Please design the outer member of a folding drone arm. Measure along the arm from the fold's pivot. A hinge casting takes the member in a round seat of 35.2 mm bore; a rubber edge guard leaves it to begin at 9.5 mm. One M4 safety screw enters from below at 16 mm. With the arm open, the last support is at 66 mm.

The motor pod clamps on a plain round end for 35 mm, and needs that end at 309.5 mm; its rotor is at 382 mm and pulls up with 150 N. Two 4.5 mm leads and a 3 mm one run inside. A locking ring with a rubber seal slides along the outside whenever the arm is folded. The arm gets knocked in a pick-up and wetted with spray. Mass out here costs flight time.

Pod, hinge and sliding ring all want a plain round outside, and the leads want it hollow. Drawn tube gives both with only a saw cut and one hole.

Stock of 34.925 mm fits the pod's 35 mm clamp and leaves 0.14 mm all round for adhesive in the hinge's seat. With a 1.2 mm wall, the bending at the last support is 150 N × 316 mm = 47 N m; over a section modulus of 1,036 mm³ that is 46 MPa. I choose 7075-T6, at about 500 MPa yield, for the knocks rather than for the thrust.

The tube is 300 mm long and weighs 107 g. A 4.2 mm hole through one wall only, 6.5 mm from the inner end, takes the safety screw where bending is small. Anodising guards it against spray and gives the ring's rubber a hard surface to slide on.

CAD program (build123d, mm):

```python
"""Outer tube, along z from its inner end, which lies 9.5 mm from the pivot; -y is the underside of the open arm."""

from build123d import *

TUBE_D, TUBE_WALL, TUBE_L, TUBE_X = 34.925, 1.2, 300, 8.5  # 1 3/8 inch stock for the 35 mm motor seat; where the hinge's seat begins, from the pivot
GUARD_T = 1
TUBE_SCREW_X = 16
TUBE_HOLE_D = 4.2
TUBE_FROM = TUBE_X + GUARD_T
UP = (Align.CENTER, Align.CENTER, Align.MIN)


def tube(d, wall, length):
    with BuildPart() as stock:
        with BuildSketch():
            Circle(d / 2)
            Circle(d / 2 - wall, mode=Mode.SUBTRACT)
        extrude(amount=length)
    return stock.part


with BuildPart() as outer:
    add(tube(TUBE_D, TUBE_WALL, TUBE_L))
    with Locations(Location((0, 0, TUBE_SCREW_X - TUBE_FROM), (90, 0, 0))):
        Cylinder(TUBE_HOLE_D / 2, TUBE_D, align=UP, mode=Mode.SUBTRACT)  # for the safety screw

result = outer.part
```
